Behind a walking robot's ankle, one block on the foot takes the rear pivot of the roll axis and the pull of two actuating rods. Datum: the crossing of the ankle's axes; y to the rear, z up.

- Foot: seat at z = −40.5, in a recess 32 mm wide from y = 33 to 72, with 0.3 mm of play in length. Two M5 screws from below, at y = 41 and 64, reach 11.5 mm in.
- Pivot: a 10 mm journal along y, ending at y = 41, in a flanged bush 12 mm outside. The 18 mm flange lies against a face at y = 33, with 8 mm of bush behind it.
- Rods: ball joints at x = ±24, y = 62, z = 0, each 16 mm wide, held by M6 screws that reach 14 mm past them. Each rod pushes or pulls up to 850 N, with the foot tilted 40°.
- Roll must stop at 22° each way. A 6 mm pin, 13 mm below the pivot's axis, reaches to y = 38 and can press with 2.4 kN.
- 20 a year.

One block can do all four jobs, so I mill it from 7075: 24 mm wide, 39 mm long and 51.5 mm high, with a 10 mm round at the upper rear. At 20 a year a forging or casting would not pay.

The bush bore is 12 mm, and 12 mm deep to clear the bush. Below it an arc-shaped slot, 6.2 mm wide and 6 mm deep, lets the stop pin swing 22° each way. The pin enters it by 5 mm, so 2.4 kN gives 2,400 / (6 × 5) = 80 MPa, which 7075 bears. Nearly 4 mm of metal stays between slot and bore.

At the rods, 10 mm bosses bring the seats out to x = ±16, so the ball joints can tilt clear of the body. One M6 thread runs right through. The two screws enter it from opposite ends and stay 4 mm apart.

The M5 threads are 13 mm deep. A 13 mm cross hole between them and the rods takes out about 9 g.

The part in build123d (millimetres):

```python
"""Heel lug."""

import math
from types import SimpleNamespace
from build123d import *

HIP_Z = 520
THIGH, SHIN = 239, 231
METRIC = {
    2: SimpleNamespace(pitch=0.4, clear=2.4, head=3.8, bore=4.4, key=1.5),
    2.5: SimpleNamespace(pitch=0.45, clear=2.9, head=4.5, bore=5, key=2),
    3: SimpleNamespace(pitch=0.5, clear=3.4, head=5.5, bore=6, key=2.5),
    4: SimpleNamespace(pitch=0.7, clear=4.5, head=7, bore=7.5, key=3),
    5: SimpleNamespace(pitch=0.8, clear=5.5, head=8.5, bore=9.5, key=4),
    6: SimpleNamespace(pitch=1, clear=6.6, head=10, bore=11, key=5),
}
LEAD = 0.5  # lead-in chamfer of seats and spigots
ANKLE_BUSH = (10, 12, 9)
ANKLE_Z = HIP_Z - THIGH - SHIN
ANKLE_CRANK = 62
ROD_X = 24
ROD_END = SimpleNamespace(ball=14, bore=6, neck=8.5, width=16, eye=19, thick=6, length=28, shank=10, hexagon=11, thread=13)
ROLL_STOP = SimpleNamespace(angle=22, r=13, pin=(6, 16), out=6)  # the stop pin, which swings in an arc-shaped slot in this block
LUG_Y, LUG_THICK, LUG_HALF, LUG_TOP, HEEL_END = 33, 8, 12, 11, 72
REAR_LUG_SCREWS = [(0, 41), (0, 64)]
FOOT_FLOOR = 11
X, Y, Z = Vector(1, 0, 0), Vector(0, 1, 0), Vector(0, 0, 1)
ACROSS = Plane.YZ  # sketches in (y, z), extruded along x
UPRIGHT = Plane.XZ  # sketches in (x, z), extruded toward -y
LOW = (Align.CENTER, Align.CENTER, Align.MIN)
HIGH = (Align.CENTER, Align.CENTER, Align.MAX)


def outline(*points):
    """A closed outline. A third number rounds that corner, or chamfers it if it is negative."""
    spots, ends = [Vector(*p[:2]) for p in points], []
    for k, point in enumerate(points):
        here, size = spots[k], point[2] if len(point) > 2 else 0
        back, on = (spots[k - 1] - here).normalized(), (spots[(k + 1) % len(spots)] - here).normalized()
        half = math.radians(back.get_angle(on)) / 2
        cut = size / math.tan(half) if size > 0 else -size
        crown = here + (back + on).normalized() * (size / math.sin(half) - size) if size > 0 else None
        ends.append((here + back * cut, crown, here + on * cut))
    edges = []
    for (start, crown, end), following in zip(ends, ends[1:] + ends[:1]):
        if crown is not None:
            edges.append(Edge.make_three_point_arc(start, crown, end))
        elif (end - start).length > 1e-6:
            edges.append(Edge.make_line(start, end))
        if (following[0] - end).length > 1e-6:
            edges.append(Edge.make_line(end, following[0]))
    face = Face(Wire(edges))
    return face if face.normal_at().Z > 0 else -face


def mouths(way, level, spots):
    """Places on the face that looks along way and lies at that coordinate; spots are the other two coordinates."""
    axis = [abs(v) for v in way].index(1)
    return [Location(Plane((*spot[:axis], level, *spot[axis:]), z_dir=way)) for spot in spots]


def drill(way, level, spots, d, depth, lead=0):
    with Locations(*mouths(way, level, spots)):
        Cylinder(d / 2, depth, align=HIGH, mode=Mode.SUBTRACT)
        if lead:
            Cone(d / 2, d / 2 + lead, lead, align=HIGH, mode=Mode.SUBTRACT)


def tap(way, level, spots, m, depth, through=False):
    """A thread at its major diameter; a blind one is drilled three pitches deeper."""
    drill(way, level, spots, m, depth)
    if not through:
        drill(way, level, spots, round(m - METRIC[m].pitch, 2), depth + 3 * METRIC[m].pitch)


def spigot(way, level, spots, d, height, lead=LEAD):
    with Locations(*mouths(way, level, spots)):
        Cylinder(d / 2, height - lead, align=LOW)
        if lead:
            with Locations((0, 0, height - lead)):
                Cone(d / 2, d / 2 - lead, lead, align=LOW)


LUG_FOOT = FOOT_FLOOR - 1.5 - ANKLE_Z

stud = ROD_X - ROD_END.width / 2
with BuildPart() as lug:
    extrude(ACROSS * outline((LUG_Y, LUG_FOOT), (HEEL_END, LUG_FOOT), (HEEL_END, LUG_TOP, 10), (LUG_Y, LUG_TOP)), LUG_HALF, both=True)
    for side in (-1, 1):
        spigot(X * side, 0, [(ANKLE_CRANK, 0)], 10, stud)
    tap(X, stud, [(ANKLE_CRANK, 0)], 6, 2 * stud, through=True)
    drill(-Y, LUG_Y, [(0, 0)], ANKLE_BUSH[1], LUG_THICK + 4, lead=LEAD)
    with BuildSketch(UPRIGHT.offset(-LUG_Y)):
        SlotArc(Edge.make_circle(ROLL_STOP.r, start_angle=270 - ROLL_STOP.angle, end_angle=270 + ROLL_STOP.angle), ROLL_STOP.pin[0] + 0.2)
    extrude(amount=-ROLL_STOP.out, mode=Mode.SUBTRACT)
    tap(-Z, LUG_FOOT, REAR_LUG_SCREWS, 5, 13)
    drill(X, LUG_HALF, [((LUG_Y + HEEL_END) / 2, -19)], 13, 2 * LUG_HALF)

result = lug.part
```
